Each pole of a 250 A battery breaker needs a conductor from its M8 terminal to an M10 stud, where the installer bolts on a heavy cable that comes from above; the two poles are mirror images, and we need 2,000 conductors a year. With the terminal's centre as datum, the pocket around it is 27 mm wide and runs from 13 mm below to the breaker's top edge, 9.5 mm above; an insulating well, 15 mm across, stands round an earthed screw 17.5 mm inward and 16 mm below, and cuts into the pocket's corner; an insulating post with an M6 thread stands 27 mm outward and 30 mm up, level with the terminal's face, and the press-in stud, with a 10.1 mm knurl, belongs 57 mm outward and 30 mm up. An earthed wall lies 100 mm outward, bare live metal must stay 8 mm from earth at up to 518 V, and the current lasts ten minutes at 40 C.

All three fixing points lie in one plane, so a flat L of 5 mm copper joins them without a bend.

- **Neck:** 24 mm wide, which leaves 1.5 mm at each side of the pocket. Its corner, rounded to 3 mm, passes the screw's well by 0.5 mm. It carries 250 / (24 x 5) = 2.1 A/mm².
- **Arm:** 30 mm wide, starting 5.5 mm above the breaker. Beside the post's 6.6 mm hole it still has 117 mm², about as much as the neck. It ends 15 mm past the stud, 28 mm from the earthed wall.
- **Post:** it stands between terminal and stud, and keeps the bar from turning on the terminal's bolt. The breaker still takes a side force, as the post is only 40 mm from the terminal: about three quarters of the cable's pull (30 / 40), and 25 N for each N·m at the stud's nut. So the arm must be held with a second insulated tool while the nut is tightened.
- **One part for both poles:** turned over, the L serves the other side; only the stud is pressed in from the opposite face.
- **Process:** laser cut, as 2,000 a year don't need a press tool. The 10 mm stud hole is drilled, because the knurl has only 0.1 mm of bite.
- **Finish:** tinned, then epoxy coated except on the contact faces. Round the terminal's and the stud's holes both sides stay bare, because breaker and lug touch opposite sides, and these change over when the L is turned.

The model, in CadQuery:

```python
"""Output bar. The origin is the hole for the breaker's terminal, halfway through the bar. Turned over, it serves the other pole."""

import cadquery as cq

CLEAR = {4: 4.5, 5: 5.5, 6: 6.6, 8: 9, 10: 11}  # clearance holes, ISO 273 medium
BAR_W, BAR_NECK, BAR_T, BAR_RISE = 30, 24, 5, 30
BAR_POST_X, BAR_STUD_X, BAR_END = 27, 57, 15  # from the pole; stud M10
BAR_STUD = 10

neck, end, low, high = BAR_NECK / 2, BAR_STUD_X + BAR_END, BAR_RISE - BAR_W / 2, BAR_RISE + BAR_W / 2
bar = (
    cq.Workplane("XY")
    .polyline([(-neck, -neck), (neck, -neck), (neck, low), (end, low), (end, high), (-neck, high)])
    .close()
    .extrude(BAR_T / 2, both=True)
    .edges("|Z")
    .fillet(3)
    .faces(">Z")
    .workplane(origin=(0, 0, 0))
    .pushPoints([(0, 0)])
    .hole(CLEAR[8])
    .pushPoints([(BAR_POST_X, BAR_RISE)])
    .hole(CLEAR[6])
    .pushPoints([(BAR_STUD_X, BAR_RISE)])
    .hole(BAR_STUD)
)

result = bar
```
